Design the flat plate that drives and locks a rim lock's deadbolt in positions 0, 12.5 and 25 mm, one step per turn of the key. With the bolt withdrawn, and from the key's axis (x toward the forend, y up), the bolt's block has a step 2.5 mm deep from x 14 to 24, y 1 to 37, with 4 mm rivets at (17.9, 29) and (18.1, 18); a 6 mm guide post stands at (-5, 35.5) and another post at (40, 41.2); the cam's round-ended tooth is 5 mm wide and reaches 13.5 mm from the axis, on a 15.8 mm hub; and a tumbler pivoting at (-27.5, 0) carries a stump 4.5 mm long and 2 mm thick, centred 41 mm out at 30° above x, which lifts 8.5°. The tooth rests pointing down; with the bolt withdrawn, the key turns it on by 153°, up the forend side, to draw the latch, and the bolt must stay still meanwhile. The case's walls are at x -48.5 and y 47, a 4.5 mm fixing screw crosses the works at (-42, 42.75), the thrown bolt is pushed back with 1 kN, the works is greased, and 50,000 plates are needed yearly.

Much of the lock's timing lies in one outline, so the plate is blanked in a single hit from 2.5 mm C45, where no second station can shift one notch against another. It is hardened to 36 HRC, because the stump presses a few square millimetres with 1 kN / cos 30° = 1.15 kN, and zinc plated.

Two drive notches, 5.6 mm wide and 12.5 mm apart, take the tooth. Their mouths are rounded to R3, so the tooth still enters when the bolt stands a little off.

Three holding notches lie at the same pitch. Each loaded flank is an arc about the tumbler's pivot, so a push doesn't lift the stump. At the middle and thrown positions that flank has 0.7 mm of room, so the stump drops even if the bolt stops short; this costs 1.1 mm of end play. The slot for the guide post is 6.3 mm wide and runs past both ends of the travel.

The part in CadQuery (millimetres):

```python
"""Bolt tail."""

import math
import cadquery as cq

BACKSET = 50
POST_PLAY = 0.15
PLAY = 0.1
TOOTH_REACH = 13.5
BOLT_H = 36
BOLT_RISE = 19
THROW = 25
BOLT_L = 36
STEP_L = 10
TAIL_T = 2.5
BOLT_HEEL = BACKSET - BOLT_L
RIVET_D = 4
PIVOT_RIVET = (17.9, 29)
STOP_RIVET = (18.1, 18)
NOTCH_W, NOTCH_TOP, NOTCH_MOUTH = 5.6, 14.2, 3  # the round mouths let the tooth in when the bolt stands a little off
NOTCH_PITCH = THROW / 2
RELEASE = (NOTCH_PITCH + NOTCH_W) / 2  # where a notch's flank stands as the tooth lets go
TAIL_EDGE = math.sqrt((TOOTH_REACH + NOTCH_MOUTH) ** 2 - (RELEASE + NOTCH_MOUTH) ** 2) - NOTCH_MOUTH
TAIL_END, TAIL_TOP, LAND, GATE_END, GATE_TOP = -37.5, 42.5, 23, -24.3, 28.5
HOLD_PLAY, OVERTHROW, FITTING_ROOM = 0.25, 0.3, 2.5  # beside the stump; in the guide slot, beyond each end of the throw
HOLD_ROOM = 0.7  # at the loaded flank, so that the stump drops behind a dragging bolt that stops short
HOLD_DEPTH, HOLD_BEVEL = 6, 2  # the bevel leads the stump in if the bolt has run on
PIVOT_POST = (-27.5, 0)
GUIDE_POST = (-5, 35.5)
POST_D = 6
STUMP_REACH = 41
STUMP_W = 4.5
STUMP_T = 2
STUMP_SLANT = 30


def outline(*corners):
    """A plate from corners (x, y) or (x, y, radius)."""
    plate = cq.Workplane("XY").polyline([c[:2] for c in corners]).close().extrude(TAIL_T)
    for x, y, radius in [c for c in corners if len(c) == 3]:
        plate = plate.edges(cq.selectors.NearestToPointSelector((x, y, TAIL_T / 2))).fillet(radius)
    return plate


def holding_notch(room):
    """About the tumbler's pivot. The loaded flank is an arc about it, so that end pressure doesn't lift the tumbler."""
    inner, outer, seat = STUMP_REACH - STUMP_W / 2 - HOLD_PLAY, STUMP_REACH + STUMP_W / 2 + room, -STUMP_T / 2 - PLAY
    return (
        cq.Workplane("XY")
        .moveTo(inner, seat)
        .lineTo(math.sqrt(outer ** 2 - seat ** 2), seat)
        .threePointArc((outer, 0), (math.sqrt(outer ** 2 - HOLD_DEPTH ** 2), HOLD_DEPTH))
        .lineTo(inner - HOLD_BEVEL, HOLD_DEPTH)
        .lineTo(inner, STUMP_T / 2)
        .close()
        .extrude(TAIL_T)
        .rotate((0, 0, 0), (0, 0, 1), STUMP_SLANT)
    )


def tail():
    """Two drive notches, a relief for drawing the latch, three holding notches and the guide slot."""
    front, head_top, r = BOLT_HEEL + STEP_L, BOLT_RISE + BOLT_H / 2, 0.8
    notches = [corner for x in (-RELEASE - NOTCH_PITCH, -RELEASE)
               for corner in ((x, TAIL_EDGE, NOTCH_MOUTH), (x, NOTCH_TOP, r), (x + NOTCH_W, NOTCH_TOP, r), (x + NOTCH_W, TAIL_EDGE, NOTCH_MOUTH))]

    # the last notch's arc runs on to the top, so that the stump stops the bolt at home even when lifted
    reach = cq.Workplane("XY").center(*PIVOT_POST).circle(STUMP_REACH + STUMP_W / 2 + HOLD_PLAY).extrude(TAIL_T)
    gate = outline((GATE_END, LAND), (front, LAND), (front, GATE_TOP), (GATE_END, GATE_TOP)).intersect(reach)
    gate = gate.union(holding_notch(HOLD_PLAY).translate((*PIVOT_POST, 0)))
    for n in (1, 2):
        gate = gate.union(holding_notch(HOLD_ROOM).translate((PIVOT_POST[0] - n * NOTCH_PITCH, PIVOT_POST[1], 0)))
    gate = gate.edges("|Z").filter(lambda e: LAND - PLAY < e.Center().y < GATE_TOP + 1).fillet(0.3)

    slot_l = OVERTHROW + THROW + FITTING_ROOM + POST_D
    slot_start = GUIDE_POST[0] - THROW - OVERTHROW - POST_D / 2
    slot = (
        cq.Workplane("XY")
        .center(slot_start + slot_l / 2, GUIDE_POST[1])
        .slot2D(slot_l, POST_D + 2 * POST_PLAY)
        .extrude(TAIL_T)
    )
    rivets = cq.Workplane("XY").pushPoints([PIVOT_RIVET, STOP_RIVET]).circle((RIVET_D + PLAY) / 2).extrude(TAIL_T)

    return (
        outline((TAIL_END, TAIL_EDGE, 2), *notches, (0.5, TAIL_EDGE, r), (0.5, NOTCH_TOP, r), (7.5, NOTCH_TOP, 2), (12, TAIL_EDGE, 2),
                (front, TAIL_EDGE, r), (front, head_top, r), (11, head_top, 2), (7, TAIL_TOP, 2), (TAIL_END, TAIL_TOP, 2))
        .cut(gate)
        .cut(slot)
        .cut(rivets)
    )


result = tail()
```
